- Holds a cylindrical electronics housing level above the deck of an underwater machine.
- Housing: 300 mm in diameter, 223 mm long with its lid, about 28 kg. Its axis is 190 mm above the deck. The lid must stay free at the front.
- Fixing on the housing: four M10 threads in its flat rear end, on a 120 mm square about the axis.
- Deck: 7.9 mm steel plate that can be tapped M8.
- Behind the housing's rear end, 140 mm of deck is free.
- Loads: the weight, and three times that when the machine is set down hard.
- Seawater and deck spray.
- 12 a year.

Only 40 mm is free between housing and deck, too little for a key. So the foot points backward, where its bolts can be reached from above.

The bracket is an L, laser-cut from 7.9 mm mild steel, 200 mm wide and folded once with a 10 mm inside radius. It is painted after folding, because bare mild steel rusts in seawater. The upright is 280 mm high, which leaves 30 mm above the centres of the upper screws. The foot reaches 95 mm back, within the free 140 mm. Two 9 mm holes in it, 62 mm behind the housing, take M8 bolts into the deck.

The housing's weight acts about 120 mm in front of the plate. Three times 275 N gives 99 N m at the fold, and 99,000 / 2,100 = 47 MPa. No gusset is needed.

The four holes in the upright are 11 mm, so the housing can be shifted by 0.5 mm on its M10 screws. That doesn't correct the angle of the fold: 1° off square raises or lowers the lid by 4 mm. To keep the housing level, the fold must be square within 0.5°, or 2 mm at the lid.

The part in OpenSCAD (millimetres):

```openscad
// Can bracket; the can is the housing. Its origin lies on the can's axis, on the face that the can is screwed to; y points up from the deck, and z forward through the can.

$fn = 96;
eps = 0.01;

T8 = 7.94;
BOTH = [-1, 1];
CLEAR_8 = 9;
CLEAR_10 = 11;
DECK_Z = 1490;
CAN_Z = 1680;

// behind the cans
BRACKET_W = 200;
BRACKET_H = 280;
BRACKET_FOOT = 95;
BRACKET_R = 10;
BRACKET_SCREW = 60;
BRACKET_BOLT = [65, 62];

CAN_MOUNT = [for (x = BOTH, y = BOTH) [x * BRACKET_SCREW, y * BRACKET_SCREW]];

deck = DECK_Z - CAN_Z;

function arc(centre, r, from, to, steps = $fn / 4) =
    [for (i = [0 : steps])
        let (a = from + (to - from) * i / steps)
        centre + r * [cos(a), sin(a)]];

// The section of the bent plate: x runs up from the deck, y forward.
module section() {
    bend = [deck + T8 + BRACKET_R, -T8 - BRACKET_R];
    polygon(concat(
        [[deck + BRACKET_H, -T8]],
        arc(bend, BRACKET_R, 90, 180),
        [[deck + T8, -BRACKET_FOOT], [deck, -BRACKET_FOOT]],
        arc(bend, BRACKET_R + T8, 180, 90),
        [[deck + BRACKET_H, 0]]
    ));
}

module bracket() {
    difference() {
        rotate([90, 0, 90])
            linear_extrude(BRACKET_W, center = true)
                section();

        for (p = CAN_MOUNT)
            translate([p[0], p[1], -T8 - eps])
                cylinder(h = T8 + 2 * eps, d = CLEAR_10);

        for (s = BOTH)
            translate([s * BRACKET_BOLT[0], deck - eps, -BRACKET_BOLT[1]])
                rotate([-90, 0, 0])
                    cylinder(h = T8 + 2 * eps, d = CLEAR_8);
    }
}

bracket();
```
